Two leaf springs, one on each handle, push a nail nipper open; this is the right-hand one. Measured from the pivot with the tool shut and Y toward the tip, an M2 screw fixes it to the handle's inner face at (18.8, -67.6). That face is a hollow arc of 48 mm radius up to Y = -55.5, then runs straight toward the joint at 22° to the centreline. The leaf meets the opposite one on the centreline at Y = -26. That leaf ends in a tab 2 mm wide and 3 mm long between shoulders 5.5 mm apart over their outer edges, and the two must not slip sideways off each other. The tips press with 11 N when shut, and each follows its partner 3.2 mm inward as the tool opens, still pressing. The tool is washed and steamed at 134 °C. We need 20,000 a year.

Hard 301 stainless strip is already springy and needs no heat treatment, so the leaf is blanked and bent in one die.

At 0.8 x 5.5 mm its stiffness is about 1.8 N/mm at the tip. Over 3.2 mm it loses some 5.8 N of its 11 N and still presses when open. The stress at the edge of the screw's head is about 11 x 40 / 0.587 = 750 MPa, which hard strip stands.

The rear of the leaf is curved to lie in the bow of the handle. The curve carries on to 27°, so the straight arm leaves the handle and reaches the centreline. The leaf is bent further than it sits, which gives the preload.

The free end is a fork: a 2.3 mm notch takes the 2 mm tab with 0.15 mm each side, and its 3.5 mm prongs bear on the tab's shoulders. Behind the 2.2 mm screw hole the tail narrows to 2.5 mm.

The model, in OpenSCAD:

```openscad
/*
Fork leaf, drawn as it sits with the tool shut. Free, it is bent further, with its arm more toward +Z.

The origin is not the pivot: it is on the leaf's back, where the curve meets the straight arm, at (13.9, -51.7) from the pivot.
+X runs along the arm to the fork, and +Z points inward, away from the handle.
*/

$fn = 96;
BOW_STEPS = 60;
CORNER_STEPS = 24;

RELIEF = 0.5;
NECK = 18;
SPLAY = 22;
STRAIGHT = 40.5;
BOW_R = 48;
LEAF_T = 0.8;
LEAF_W = 5.5;
LEAF_ANGLE = 27;
TAIL = 6;
TAIL_W = 2.5;
PRONG = 3.5;
NOTCH_W = 2.3;
SCREW_AT = 53;
SCREW_HOLE = 2.2;

function polar(length, angle) = length * [cos(angle), sin(angle)];
function degrees(radians) = radians * 180 / PI;

BOW_CENTRE = [RELIEF, -NECK] + polar(STRAIGHT, SPLAY - 90) - polar(BOW_R, SPLAY);
LEAF_ROOT = BOW_CENTRE + polar(BOW_R, LEAF_ANGLE);
LEAF_ARM = (LEAF_ROOT.x - LEAF_T * cos(LEAF_ANGLE)) / sin(LEAF_ANGLE);
SCREW_ANGLE = LEAF_ANGLE - SPLAY + degrees((SCREW_AT - STRAIGHT) / BOW_R);
LEAF_BEND = SCREW_ANGLE + degrees(TAIL / BOW_R);

// The arc that rounds the corner at p, on the way from one point to the next.
function corner_arc(from, p, to, radius) =
    let (
        u = (from - p) / norm(from - p),
        v = (to - p) / norm(to - p),
        half = acos(u * v) / 2,
        centre = p + (u + v) / norm(u + v) * radius / sin(half),
        first = p + u * radius / tan(half) - centre,
        start = atan2(first.y, first.x),
        turn = sign(v.x * u.y - v.y * u.x) * (180 - 2 * half)
    )
    [for (i = [0:CORNER_STEPS]) centre + polar(radius, start + turn * i / CORNER_STEPS)];

// A polygon through corners [x, y, radius].
module rounded(corners) {
    n = len(corners);
    points = [for (corner = corners) [corner.x, corner.y]];
    polygon([
        for (i = [0:n - 1])
            each corner_arc(points[(i + n - 1) % n], points[i], points[(i + 1) % n], corners[i][2])
    ]);
}

FORK_END = [
    [LEAF_ARM + PRONG, LEAF_W / 2, 0.5],
    [LEAF_ARM + PRONG, NOTCH_W / 2, 0.5],
    [LEAF_ARM, NOTCH_W / 2, 0.4]
];

// A leaf's outline, with its screw and the end of its tail at these places along it.
function leaf_outline(end, screw, tail) =
    let (side = concat([[tail, TAIL_W / 2, 0.8], [screw, LEAF_W / 2, 5]], end))
    concat(side, [for (i = [len(side) - 1:-1:0]) [side[i].x, -side[i].y, side[i][2]]]);

// A place on the back of a leaf, so far round its curved tail.
module along_tail(angle) {
    translate([0, 0, BOW_R])
        rotate([0, angle, 0])
            translate([0, 0, -BOW_R])
                children();
}

// The curve of the tail at this radius, from the arm to the tail's end, as [x, z].
function bow(radius) = [
    for (i = [0:BOW_STEPS]) [0, BOW_R] + polar(radius, -90 - LEAF_BEND * i / BOW_STEPS)
];

// The bent strip, seen from its side.
module strip_profile() {
    back = bow(BOW_R);
    front = bow(BOW_R - LEAF_T);
    length = LEAF_ARM + 2 * PRONG;
    polygon(concat(
        back,
        [for (i = [BOW_STEPS:-1:0]) front[i]],
        [[length, LEAF_T], [length, 0]]
    ));
}

screw = -(BOW_R - LEAF_T / 2) * sin(SCREW_ANGLE);
tail = -(BOW_R - LEAF_T / 2) * sin(LEAF_BEND);

difference() {
    intersection() {
        rotate([90, 0, 0])
            linear_extrude(height = 2 * LEAF_W, center = true)
                strip_profile();
        linear_extrude(height = 2 * BOW_R, center = true)
            rounded(leaf_outline(FORK_END, screw, tail));
    }
    along_tail(SCREW_ANGLE)
        cylinder(d = SCREW_HOLE, h = 4 * LEAF_T, center = true);
}
```
